Each elbow of a two-arm robot has a bearing that floats in its cheek, and a wave spring (31.6 x 26.4 mm, 50 N when squeezed to 1.6 high) pushes on its outer ring to take out the play; this part backs the spring and closes the seat. The cheek has a recess 55.2 across and 3 deep, with five M4 threads on a 45 circle, and the bearing, 32 across, lies 1 mm below the recess's floor. Through the middle turns a 24 mm spacer, followed by a nut 1 mm outside the cheek's face; the maker needs 300 a year.

The nut turns 1 mm outside the cheek's face, so the ring is 3 mm thick and ends flush with that face. Its M4 screws are countersunk.

The spring needs 1.6 mm, and the bearing leaves only 1. A recess in the back of the ring, 32 across and 0.6 deep, supplies the rest. It also keeps the spring central, and 2.4 mm of metal remain behind it.

The bore is 26: 1 mm clear of the turning spacer all round, and just inside the spring's inner edge, so the spring is backed over its full width. The outside is 55, for an easy fit in the recess.

Five screws share 50 N, so strength plays no part. I turn the ring from 6061 bar and drill it, and it can be anodised with the arm.

The model, in CadQuery:

```python
"""Spring ring."""

from math import cos, radians, sin
import cadquery as cq


def polar(radius, angle, centre=(0, 0)):
    return centre[0] + radius * cos(radians(angle)), centre[1] + radius * sin(radians(angle))


def circle_of(count, radius, start=0, centre=(0, 0)):
    return [polar(radius, start + 360 * k / count, centre) for k in range(count)]


CLEAR = {3: 3.4, 4: 4.5, 5: 5.5, 6: 6.6, 12: 13}
FLOAT_BEARING = (20, 32, 7)
CHEEK_OUT = 34
CHEEK_IN = 21
SHOULDER_T = 2
RING_D = 55
RING_T = 3
RING_HOLES, RING_SINK_D = circle_of(5, 22.5, 90), 8
SPRING_RING_BORE = 26
SPRING_H = 1.6
BEARING_IN = CHEEK_IN + SHOULDER_T
FLOAT_OUT = BEARING_IN + FLOAT_BEARING[2]
SPRING_RECESS = (FLOAT_BEARING[1], FLOAT_OUT + SPRING_H - (CHEEK_OUT - RING_T))

diameter = RING_D
bore = SPRING_RING_BORE
thickness = RING_T
holes = RING_HOLES
size = 4
sink = RING_SINK_D
recess = SPRING_RECESS

ring = (
    cq.Workplane("XY")
    .circle(diameter / 2)
    .circle(bore / 2)
    .extrude(-thickness)
    .faces(">Z")
    .edges()
    .chamfer(0.3)
    .faces(">Z")
    .workplane(origin=(0, 0, 0))
    .pushPoints(holes)
    .cskHole(CLEAR[size], sink, 90)
    .faces("<Z")
    .workplane(origin=(0, 0, -thickness))
    .hole(*recess)
)

result = ring
```
